We need a door for the battery bay in a toy car's belly. It keeps a 19 g lithium cell and its plug in, and children out: EN 62115 wants it to open only with a tool, and its fastener must stay with it.

Datum is the belly's outer face, at the axis of a brass M2.5 insert in the chassis; y runs rearward. The insert's mouth lies 3.6 mm deep, at the bottom of a 7.5 mm hole. The door's bed is 1.5 mm deep, from x -29.45 to 29.45 and y 4.55 to 32.15. A branch 9.5 mm wide runs from it round the insert to y -4.75. At the rear edge a slot 14 mm wide reaches to y 35.2, above a ledge 1.4 mm thick.

Nothing may stand out from the belly, which scrapes over floors. Yearly need: 100,000.

With one insert in front and one slot behind, the door hooks in at the rear and needs a single screw. It is moulded in ABS.

The plate is 1.5 mm thick, flush with the belly, and 58.6 x 27.3 mm, so it has 0.15 mm of play at each edge. A tongue 13.4 mm wide and 1.2 mm thick reaches 2.4 mm past the rear edge and lies on the ledge.

An ear carries the screw. A 1.5 mm plate can't sink a screw head, so a cup 7.2 mm across goes into the chassis' hole and meets the insert. Its recess is 4.8 mm wide and 2.1 mm deep, over a 1.5 mm floor. The hole in that floor is 2.1 mm. An M2.5 screw with a 1.8 mm neck turns freely in it, but its thread can't slip back out, so it stays with the door. Three shallow grooves give a fingertip hold.

The part in CadQuery (millimetres):

```python
"""Battery door. The brief's datum lies at x 0, y -22, z -21 here; z points up into the car."""

import math
import cadquery as cq

DRAFT = 0.7
HEAD_ROOM_D = 4.8


def tan(degrees):
    return math.tan(math.radians(degrees))


def post(x, y, d, z0, z1):
    """A round boss or hole of diameter d at z0, which widens toward z1."""
    length = abs(z1 - z0)
    return cq.Workplane(obj=cq.Solid.makeCone(
        d / 2, d / 2 + length * tan(DRAFT), length, cq.Vector(x, y, z0), cq.Vector(0, 0, z1 - z0)
    ))


KEEL_Z = -21
TONGUE_X = 7
DOOR_X, DOOR_Y, DOOR_T, DOOR_SCREW, DOOR_CUP, DOOR_EAR = 29.3, (-17.3, 10), 1.5, (0, -22), 2.1, 4.6
DOOR_HOLE_D = 2.1

top = KEEL_Z + DOOR_T
ear = (
    cq.Workplane("XY", origin=(DOOR_SCREW[0], DOOR_SCREW[1] + DOOR_EAR, KEEL_Z))
    .rect(2 * DOOR_EAR, 4 * DOOR_EAR)
    .extrude(DOOR_T)
    .edges("|Z")
    .fillet(1.5)
)
tongue = (
    cq.Workplane("XY", origin=(0, DOOR_Y[1] + 0.6, top))
    .rect(2 * (TONGUE_X - 0.3), 3.6)
    .extrude(1.2)
)
grooves = (
    cq.Workplane("XY", origin=(0, 0, KEEL_Z - 1))
    .pushPoints([(0, y + 0.6) for y in (-13, -10, -7)])
    .rect(14, 1.2)
    .extrude(1.4)
)

door = (
    cq.Workplane("XY", origin=(0, sum(DOOR_Y) / 2, KEEL_Z))
    .rect(2 * DOOR_X, DOOR_Y[1] - DOOR_Y[0])
    .extrude(DOOR_T)
    .edges("|Z")
    .fillet(1.5)
    .union(ear)
    .union(tongue)
    .union(post(*DOOR_SCREW, 7.2, top + DOOR_CUP, top - 0.5))
    .cut(post(*DOOR_SCREW, HEAD_ROOM_D, KEEL_Z + DOOR_CUP, KEEL_Z - 1))
    .cut(grooves)
    .faces(">Z")
    .workplane(centerOption="CenterOfMass")
    .hole(DOOR_HOLE_D)
)

result = door
```
